One cheek of a robot's shoulder fork must come off, so that the drive's circuit board can be reached. This part closes that side. Datum: y along the shoulder's axis from the joint's middle, z along the fork.
- It sits on the fork at y = 23.5. The fork's cheek is round, 40.5 mm in radius, and runs out in a tail 52 mm wide that ends at z = 112.
- The fork offers an 8 mm hole, 9 mm deep, at x = −10, z = 51, with an M3 × 12 screw crossing it at y = 19; a 3 mm hole, 2.7 mm deep, at x = 0, z = 108.8; and a window, x = ±26, z = 76 to 102, with ledges at y = 15.5.
- Board and wires turn inside: keep a radius of 28 mm round the axis free up to y = 39.5, and 32 mm up to y = 38.
- It carries a rubber lip ring of 70 mm bore, centred on the axis, whose seat ends at y = 23.5.
- A foam gasket, 4 mm thick, is stuck under its tail and plugs the window.
- Nothing beyond y = 50.
- Dust and spray; removed for repairs. 800 a year.

A shaped shell with pegs and clips, 800 times a year, is work for a mould, and ABS is tough enough for clips that are opened in repairs. The shell is 2 mm thick, but 1.7 mm in the upright walls round the tail, and follows the fork's skin out to y = 43.5, which clears the wires.

A rib of 70 mm, 1.2 mm thick, stands round the board and carries the rubber ring. Two pegs locate the cover: a hollow one of 7.9 mm beside the disc, and a solid one of 2.9 mm at the tail's end. The screw passes through a 3.1 mm hole across the first peg, so no head shows on the outside.

Four arms, 6 mm wide, draw the tail down. Their barbs have 35° ramps, so the tail lets go when it is prised. Ribs and pegs have 1.2° of draft and the tail 1°. The draft thickens the rib to 1.8 mm, the hollow peg's wall to 2.1 mm and the solid peg to 3.5 mm where they meet the 2 mm shell, and the solid peg also runs into the 1.7 mm wall at the tail's end, so sink marks will show at all these places on the outside; a matt grain in the mould makes them less plain. Inside corners are rounded by 1 mm, and by 0.7 mm at the rib. The holed peg needs one slide.

The model, in build123d:

```python
"""Shoulder cover."""

import functools
import math
from bisect import bisect
from itertools import accumulate
from build123d import *

class Sizes:
    """A table of named sizes."""

    def __init__(self, **sizes):
        self.__dict__.update(sizes)


FOREARM = 243
ARM_SEAM = 122
FOREARM_SEAM = 111
SEAM_GAP = 0.5
BAND = 5  # the narrow band behind a housing
EYE = 12  # the ring of the link that a pitch housing is bolted to; it adds a seam to the barrel
LEAD_IN = 0.4
TRACK = Sizes(step=0.5, cone=1.4)  # the seal's track stands over the pilot, and a cone of 20 degrees leads the lip onto it
CLAMP = Sizes(pitch=0.5, relief=1.3, groove=0.4, dip=2.2, lip=1.2, notch=3, notches=6)  # the clamp disc screws onto the hub
BEARING_WIDTH = 4
SHAFT_COLLAR = Sizes(d=15, width=0.4)
SEAL_PLATE = Sizes(rim=1.5, relief=0.7, web=2.2)  # between gear and motor; it carries the sealed front bearing
END_TURNS = Sizes(height=3, air=0.5, inside=1.1, outside=1.4)  # of the windings: over the stack, their room, and how far they keep from its bore and its rim
BOARD_THICK = 1.2
SENSOR_GAP = 1.5
BRAKE = Sizes(bore=18, play=0.1, flats=11.2, screws=(60, 180, 300), side=0.5, room=3.5)  # thin brakes for robot joints; the room behind one is the encoders'
LARGE_BRAKE = Sizes(d=39, height=10, nm=0.24, plate=1.5, disc=29, lining=2, circle=33, seat=9, bolt=2.5, screw=12, lead=(-11, -14), grams=(52, 7))


class Drive(Sizes):
    """The sizes of one cartridge, and the stations along it that follow from them."""

    def __init__(self, **sizes):
        super().__init__(**sizes)
        self.back = self.nose + self.length + BAND
        self.half = (self.length + BAND) / 2
        self.middle = self.nose + self.half
        self.eye_face = self.back - EYE
        self.pilot = self.seal[0] - 2 * TRACK.step
        self.bearing_end = self.bearing_start + self.bearing[2]
        self.clamp_start = self.bearing_end - CLAMP.dip
        self.hub_end = self.bearing_end + CLAMP.lip
        self.boss_end = self.hub_end + self.boss[2]
        self.gear_end = self.hub_end + self.gear_length
        self.spline_start = self.gear_end - self.spline_width
        self.cup_start = self.front_bearing = self.gear_end + SEAL_PLATE.rim
        self.flange_end = self.cup_start + self.cup_flange
        self.plate_end = self.front_bearing + BEARING_WIDTH
        self.stack_start = self.plate_end + SHAFT_COLLAR.width
        self.stack_end = self.stack_start + self.stack
        self.rotor_hub_end = self.stack_start + self.rotor_hub
        self.overhang = self.stack - self.rotor_hub
        self.wall_start = self.rotor_hub_end + END_TURNS.height + END_TURNS.air
        self.wall_end = self.wall_start + 3
        self.coil_floor = self.wall_start + self.overhang
        self.rear_bearing = self.rotor_hub_end + 0.5
        self.spring = self.rear_bearing + BEARING_WIDTH
        if self.brake:
            self.recess_d, self.recess_depth = self.brake.d + BRAKE.side, self.brake.height + BRAKE.room
        self.cup_end = self.wall_end + self.recess_depth
        self.ring_top = self.cup_end - SENSOR_GAP
        self.shaft_end = self.ring_top - 1.8
        self.board_top = self.cup_end + BOARD_THICK


LARGE = Drive(
    name="Large", variant="Large", brake=LARGE_BRAKE, d=80, length=41, nose=0, bearing=(40, 56, 8), bearing_start=4.5, seal=(45, 52), shoulder=45, neck=36, clamp_d=48, band_bore=74,
    gear=20, gear_d=70, gear_length=14, spline_width=6, spline_circle=62, flexspline_d=51, boss=(20, 32, 2), flex_circle=26, flex_screws=12, ratio=160, rated=28, peak=36,
    bolt=3, bolts=6, bolt_angle=0, bolt_circle=62, tie_seat=3.6, tie_length=(45, 40), gear_screw=25, pin_angle=285, pins=(20, 14), cup_flange=1.5,
    hub_bolt=4, hub_circle=32, hub_screw=12, hub_thread=9.2, pad=4.5, dowel=3, dowel_radius=18, dowel_slot=3.8, way_d=24, spot_d=41,
    stator_d=52, gap_d=36, stack=15, rotor_hub=13, coils=18, sleeve_d=55, cup_edge=1.2, board_d=51, board_circle=46, sockets=(9.5, 20), drop=30,
    phase_radius=22.8, phase_d=3.5, phase_pitch=2.6, phase_wire=1.3, fan=5.5, motor_nm=0.27, rib_d=70, cover_seal=(67, 76), tunnel_end=55,
    motor_grams=(100, 64), grams=Sizes(bearing=58, spline=85, flexspline=19, generator=28, seal=3))
SUNK = Drive(**vars(LARGE) | dict(nose=8, pad=4, tie_length=(45, 45), pins=(20, 20)))
SMALL = Drive(
    name="Small", variant="Small", brake=None, d=60, length=38, nose=0, bearing=(30, 41, 5), bearing_start=5.5, seal=(30, 37), shoulder=33, neck=26, clamp_d=36, band_bore=54,
    gear=14, gear_d=50, gear_length=11, spline_width=4.5, spline_circle=44, flexspline_d=36.5, boss=(11, 23, 1.4), flex_circle=17, flex_screws=9, ratio=100, rated=5.4, peak=19,
    bolt=2.5, bolts=3, bolt_angle=30, bolt_circle=44.7, tie_seat=3, tie_length=(40, 35), gear_screw=22, pin_angle=180, pins=(20, 12), cup_flange=2,
    hub_bolt=3, hub_circle=24, hub_screw=8, hub_thread=5.8, pad=3, dowel=2.5, dowel_radius=12, dowel_slot=1, way_d=18, spot_d=31,
    stator_d=38, gap_d=24, stack=6, rotor_hub=6, coils=12, sleeve_d=40, recess_d=29, recess_depth=4.5, cup_edge=LEAD_IN, board_d=39, board_circle=34, sockets=(7.5, 14.5), drop=22,
    phase_radius=17, phase_d=3, phase_pitch=2.2, phase_wire=1.1, fan=4.8, motor_nm=0.1, rib_d=51, cover_seal=(50, 56), tunnel_end=49,
    motor_grams=(36, 14), grams=Sizes(bearing=19, spline=32, flexspline=10, generator=17, seal=2))
DRAFT = 1.5
SHOULDER = Sizes(
    pitch=SUNK, roll=LARGE, length=ARM_SEAM, centre=0, lean=0, disc=(40.5, 43.5, 20), straight_back=False,
    neck=[(34, -26.5, 26.5, 42.2, 18), (43, -24, 24, 41.8, 12), (54, -24, 24, 41, 8), (66, -23, 23, 40, 5), (82, -20, 20, 39, 3), (100, -14, 14, 35, 2), (122, -10, 10, 25, 2)],
    trunk=[(0, -8, 8, 8, 2), (30, -14, 14, 20, 2), (44, -25, 25, 35, 2), (58, -33, 33, 38.5, 2), (73, -38.5, 38.5, 39.5, 2), (95, -40, 40, 40, 2), (122, -40, 40, 40, 2)],
    room=[(37, -19, 19, 30, 2.2), (48, -19.5, 19.5, 32, 2.2), (57, -22.5, 22.5, 34, 2.1), (66, -27, 27, 35.5, 2), (75, -32.5, 32.5, 36, 2), (86, -35.5, 35.5, 36.3, 2), (98, -36.5, 36.5, 36.5, 2), (114, -36.5, 36.5, 36.5, 2)],
    crotch=[(-47, 81), (-31, 64), (-24, 51), (-15, 42.5), (15, 42.5), (24, 51), (31, 64), (47, 81)],
    tail=[(48, 30), (26, 48), (26, 112)], tail_radius=14, window=(76, 102), peg=(-10, 51), cap_d=46.8, slot=49, bulkhead=(63, -16.5), lock_run=0, run_out=None)
WRIST = Sizes(
    pitch=SMALL, roll=SMALL, length=FOREARM - FOREARM_SEAM - SMALL.length, centre=0, lean=0, disc=(30.5, 33, 10), straight_back=False,
    neck=[(24, -20.5, 20.5, 31.5, 10), (32, -15.5, 15.5, 31.5, 9), (42, -12, 12, 31.5, 8), (56, -9.5, 9.5, 31, 6), (72, -8, 8, 30, 4), (84, -7, 7, 27, 2), (94, -6, 6, 22, 2)],
    trunk=[(0, -8, 8, 8, 2), (24, -12, 12, 20, 2), (38, -16, 16, 27, 2), (50, -20, 20, 28.5, 2), (61, -25, 25, 29.5, 2), (73, -28.5, 28.5, 30, 2), (86, -30, 30, 30, 2), (94, -30, 30, 30, 2)],
    room=[(27, -7, 7, 27.5, 2), (38, -9, 9, 27.5, 2), (50, -15, 15, 27, 2), (61, -21, 21, 26.7, 2), (73, -24.8, 24.8, 26.5, 2), (87, -26.5, 26.5, 26.5, 2)],
    crotch=[(-26, 52), (-16, 41), (-8, 32), (8, 32), (16, 41), (26, 52)],
    tail=[(36, 20), (12, 46), (12, 84)], tail_radius=8, window=(54, 76), peg=(0, 40), cap_d=36.8, slot=28, bulkhead=(76.5, -21), lock_run=0, run_out=None)
SHELL = 2
COVER_PLAY = 0.4
CORNER = Sizes(cover=1, rib=0.7, cap=0.6)  # the radii of inside corners
SNAP = Sizes(length=8, width=6, thick=1.3, barb=0.6, slope=0.7, grip=0.05, nose=2.8, inset=7.5, lean=0.35)  # the covers' arms
RIB_THICK = 1.2  # in a cover, all round the driver; it carries the seal
PEG = Sizes(d=8, length=8.5, wall=1.5, play=0.1, boss=8.5, margin=2)  # locates a cover beside its disc
TAIL_PEG = Sizes(d=3, length=2.2, wall=None, inset=3.2)  # and at the end of its tail; this one is solid
LOCK = Sizes(size=3, length=12, level=4.5, thread=4.5, hole=3.1, seat=6)  # the screw across the first peg, which goes in from the crotch


def row_at(rows, z):
    """The section at z, on curves that pass through the rows and never overshoot them."""
    steps = [b[0] - a[0] for a, b in zip(rows, rows[1:])]
    rates = [[(v - u) / h for u, v in zip(a, b)] for a, b, h in zip(rows, rows[1:], steps)]
    slopes = [rates[0], *([2 * p * q / (p + q) if p * q > 0 else 0 for p, q in zip(a, b)] for a, b in zip(rates, rates[1:])), rates[-1]]
    k = min(max(bisect([r[0] for r in rows], z) - 1, 0), len(steps) - 1)
    t, h = (z - rows[k][0]) / steps[k], steps[k]
    return [(1 + 2 * t) * (1 - t) ** 2 * a + t * (1 - t) ** 2 * h * p + t * t * (3 - 2 * t) * b + t * t * (t - 1) * h * q for a, b, p, q in zip(rows[k], rows[k + 1], slopes[k], slopes[k + 1])][1:]


def ray(shape, middle, angle):
    """How far the outline of one section lies from x = middle. Full sections lean in by the draft."""
    x0, x1, half, full = shape
    lean = math.tan(math.radians(DRAFT)) * min((full - 2) / 4, 1)
    near, far = 0, 120
    for _ in range(26):
        r = (near + far) / 2
        x, y = middle + r * math.cos(angle) - (x0 + x1) / 2, r * math.sin(angle)
        near, far = (r, far) if ((abs(x) + lean * y) * 2 / (x1 - x0)) ** 2 + (y / half) ** full < 1 else (near, r)
    return near


def outline(z, shapes, blend):
    """Four splines round the shapes at z: joined with a soft crease (blend > 0), or trimmed by each other with a soft edge (blend < 0)."""
    middle, rays, count = (shapes[0][0] + shapes[0][1]) / 2, 90, 16
    quarters = []
    for way in (1, -1):
        fine = []
        for k in range(rays + 1):
            angle = math.pi / 2 * (1 - way * (1 - k / rays))
            lengths = [ray(shape, middle, angle) for shape in shapes]
            r = (max if blend > 0 else min)(lengths)
            if len(shapes) > 1:
                r += blend / 4 * max(1 - abs((lengths[0] - lengths[1]) / blend), 0) ** 2
            fine.append(Vector(middle + r * math.cos(angle), r * math.sin(angle), z))
        legs = [b - a for a, b in zip(fine, fine[1:])]
        run = [0, *accumulate(leg.length for leg in legs)]
        spots = [(bisect(run, s := run[-1] * k / count) - 1, s) for k in range(1, count)]
        points = [fine[0], *(fine[i] + legs[i] * ((s - run[i]) / legs[i].length) for i, s in spots), fine[-1]]
        ends = [legs[0].normalized() * (run[-1] / count), Vector(-way * run[-1] / count, 0, 0)]
        for side in (1, -1):
            flip = lambda v: Vector(v.X, side * v.Y, v.Z)
            quarters.append(Edge.make_spline([flip(p) for p in points], [flip(e) for e in ends], parameters=list(range(count + 1)), scale=False))
    return quarters


def shrunk(rows, z, wall):
    """The section at z, less a wall that is measured square to the skin."""
    (x0, x1, half, full), below, above = row_at(rows, z), row_at(rows, z - 0.5), row_at(rows, z + 0.5)
    left, right, side = (wall * math.hypot(1, b - a if z else 0) for a, b in zip(below[:3], above[:3]))
    return x0 + left, x1 - right, half - side, full


def sculpt(tables, blend, z0, z1, wall=0.0, step=4):
    """The loft from z0 to z1 through one table of rows, or two that blend; with wall, the room inside it."""
    count = round((z1 - z0) / step)
    heights = [z0 + (z1 - z0) * k / count for k in range(count + 1)]
    return Solid.make_loft([Wire(outline(z, [shrunk(rows, z, wall) for rows in tables], blend)) for z in heights])


def cheek_rows(fork):
    """The round cheek's own sections, followed by those of its neck."""
    radius, half, full = fork.disc
    spans = [(z, math.sqrt(radius**2 - z**2)) for z in (radius * k / 10 for k in range(-1, 7))]
    return [(z, -radius if fork.straight_back else -w, w, half * (w / radius) ** (2 / full), full) for z, w in spans] + fork.neck


@functools.cache
def fork_skin(fork, wall=0.0):
    """A fork before its slot is cut: half a turned disc, and the loft from there to the roll joint."""
    trunk = sculpt([cheek_rows(fork), fork.trunk], 3, 0, fork.length, wall)
    start = trunk.faces().sort_by(Axis.Z)[0]
    halves = [Face.revolve(edge, 180, Axis.Y) for edge in start.edges() if edge.center().X > 0]
    return Solid(Shell([f for f in trunk.faces() if not f.is_same(start)] + halves)).fix()


CUT = Mode.SUBTRACT


def broken(points):
    """A turned outline of (r, z) or (r, z, chamfer), with its chamfers put in."""
    out = []
    for k, point in enumerate(points):
        if len(point) == 2:
            out.append(point)
            continue
        for other in (points[k - 1], points[(k + 1) % len(points)]):
            share = point[2] / math.dist(point[:2], other[:2])
            out.append((point[0] + (other[0] - point[0]) * share, point[1] + (other[1] - point[1]) * share))
    return out


def spun(points):
    """The solid that an outline of (r, z) sweeps about z."""
    return Solid.revolve(Face(Wire.make_polygon([(r, 0, z) for r, z in broken(points)])), 360, Axis.Z)


def eased(room, radius, where):
    """A moulding's room with its corners rounded, at those edges whose points all lie where asked."""
    def is_corner(edge):
        normals = [face.normal_at(edge @ 0.5) for face in room.faces() if edge in face.edges()]
        return len(normals) == 2 and normals[0].get_angle(normals[1]) > 25

    return room.fillet(radius, [edge for edge in room.edges() if all(where(edge @ t) for t in (0.1, 0.5, 0.9)) and is_corner(edge)])


def ring(outside, inside, z0, z1):
    return spun([(inside / 2, z0), (outside / 2, z0), (outside / 2, z1), (inside / 2, z1)])


def block(x0, x1, y0, y1, z0, z1):
    return Solid.make_box(abs(x1 - x0), abs(y1 - y0), abs(z1 - z0), Plane((min(x0, x1), min(y0, y1), min(z0, z1))))


def pitch_place(size, x, z, lean):
    """A pitch cartridge in the link whose eye holds it."""
    return Pos(x, -size.middle, z) * Rot(0, lean, 0) * Rot(-90, 0, 0)


def rim(fork):
    """Where a cover's rim lies, in y."""
    return fork.pitch.half + SEAM_GAP


def tail_points(fork, inset=0.0):
    """One side of a cover's outline on the trunk: (x from the trunk's middle, z, corner radius)."""
    (x0, z0), (x1, z1), (x2, z2) = fork.tail
    slant = math.atan2(z1 - z0, x0 - x1)
    shift = inset * math.tan((math.pi / 2 - slant) / 2)
    return [(x0 - inset * math.sin(slant), z0 - inset * math.cos(slant), 0), (x1 - inset, z1 - shift, 14 + inset), (x2 - inset, z2 - inset, fork.tail_radius - inset)]


def tail_outline(fork, y, inset=0.0):
    side = tail_points(fork, inset)
    points = [(fork.centre + way * x, z, r) for way, run in ((1, side), (-1, side[::-1])) for x, z, r in run]
    with BuildSketch(Plane.XZ.offset(-y)) as tail:
        Polygon((points[0][0], -60), *[p[:2] for p in points], (points[-1][0], -60), align=None)
        for x, z, r in points[1:-1]:
            fillet(tail.vertices().sort_by_distance((x, z, 0))[0], r)
    return tail.sketch


def tail_prism(fork, y, inset):
    """What a cover is cut to, drawn in by its draft."""
    height = 25
    return Solid.make_loft([tail_outline(fork, y, inset).wire(), tail_outline(fork, y + height, inset + height * math.tan(math.radians(1))).wire()], ruled=True)


def ledge(fork):
    """Where the snap arms catch, in y."""
    return rim(fork) - SNAP.length


def pegs(fork):
    """A cover's two pegs: their sizes, and their places on the seat, with z pointing into the cover."""
    return [(peg, Pos(x, rim(fork), z) * Rot(-90, 0, 0)) for peg, (x, z) in ((PEG, fork.peg), (TAIL_PEG, (fork.centre, fork.tail[2][1] - TAIL_PEG.inset)))]


def lock_place(fork):
    """The seat of the screw across the first peg."""
    return Pos(fork.peg[0] - PEG.d / 2 - LOCK.thread, rim(fork) - LOCK.level, fork.peg[1]) * Rot(0, -90, 0)


def snap_stations(fork):
    return fork.window[0] + SNAP.inset, fork.window[1] - SNAP.inset


def snap_catch(fork):
    """Where a barb's ramp starts, in y."""
    return ledge(fork) + SNAP.grip + (COVER_PLAY - SNAP.lean) * SNAP.slope


def snap_arms(fork):
    """Four arms that carry on a cover's skirt. Each barb has a ramp of 35 degrees, which draws the cover down and lets go when the cover is prised."""
    x, top, edge = fork.tail[1][0] - COVER_PLAY, rim(fork) + 1, fork.tail[1][0]
    catch, crest = snap_catch(fork), ledge(fork) + SNAP.grip - SNAP.barb * SNAP.slope
    tip, back, barb = ledge(fork) - SNAP.nose, x - SNAP.thick, edge + SNAP.barb
    side = [(x - 0.05, top), (x, rim(fork)), (x + SNAP.lean, catch), (barb, crest), (barb - 0.02, crest - 0.3), (x - 0.1, tip), (back + 0.3, tip), (back, top)]
    arms = []
    for z in snap_stations(fork):
        front = [(top, z - SNAP.width / 2), (top, z + SNAP.width / 2), (tip, z + SNAP.width / 2 - 0.2), (tip, z - SNAP.width / 2 + 0.2)]
        taper = Solid.extrude(Face(Wire.make_polygon([(-60, y, w) for y, w in front])), (120, 0, 0))
        for way in (1, -1):
            face = Face(Wire.make_polygon([(fork.centre + way * u, y, z - SNAP.width) for u, y in side]))
            arms.append(Solid.extrude(face, (0, 0, 2 * SNAP.width)) & taper)
    return arms


@functools.cache
def cover_outside(fork):
    return (fork_skin(fork) & tail_prism(fork, rim(fork), COVER_PLAY)).solid()


def ribs(fork):
    """What stands in a cover, with draft: the rib for the seal, and the two pegs, which reach below the rim."""
    size, height, draft = fork.pitch, 24, math.tan(math.radians(1.2))
    r, foot, lean = size.rib_d / 2, size.back + SEAM_GAP, height * draft
    shapes = [pitch_place(size, 0, 0, 45) * spun([(r - RIB_THICK, foot), (r, foot, 0.3), (r + lean, foot + height), (r - RIB_THICK - lean, foot + height)])]
    for peg, place in pegs(fork):
        r, low = (peg.d - PEG.play) / 2, peg.length * draft
        mouth, root = (r - peg.wall + low, r - peg.wall - lean) if peg.wall else (0, 0)
        shapes.append(place * spun([(mouth, -peg.length), (r - low, -peg.length, 0.4), (r + lean, height), (root, height)]))
    return shapes


def peg_feet(fork):
    return [shape & block(-99, 99, 0, rim(fork), -99, 199) for shape in ribs(fork)[1:]]


def lock_hole(fork, beyond=0):
    """Across the first peg."""
    return lock_place(fork) * ring(LOCK.hole, 0, -LOCK.thread - PEG.d - 1, beyond)


@functools.cache
def cover_room(fork):
    """Rounded where the skirt and the rib meet the shell. The wrist's rib is short and carries little."""
    def at_root(p):
        return p.Y > rim(fork) and abs(math.hypot(p.X, p.Z) - fork.pitch.rib_d / 2) < 2

    room = (fork_skin(fork, SHELL) & tail_prism(fork, rim(fork) - 1, COVER_PLAY + SHELL - 0.3)).solid()
    room = eased(room, CORNER.cover, lambda p: p.Y > rim(fork) - 0.99).cut(*ribs(fork))
    *in_pegs, hollow = room.solids().sort_by(SortBy.VOLUME)
    return room if fork is WRIST else Compound([eased(hollow, CORNER.rib, at_root), *in_pegs])


@functools.cache
def make_cover(fork):
    """The idle cheek, over the driver. Two pegs locate it; a screw across the one beside the disc locks it, and snap arms draw the tail down."""
    with BuildPart() as cover:
        add(cover_outside(fork))
        add(cover_room(fork), mode=CUT)
        add(snap_arms(fork) + peg_feet(fork))
        add(lock_hole(fork), mode=CUT)
    return cover.part


result = make_cover(SHOULDER)
```
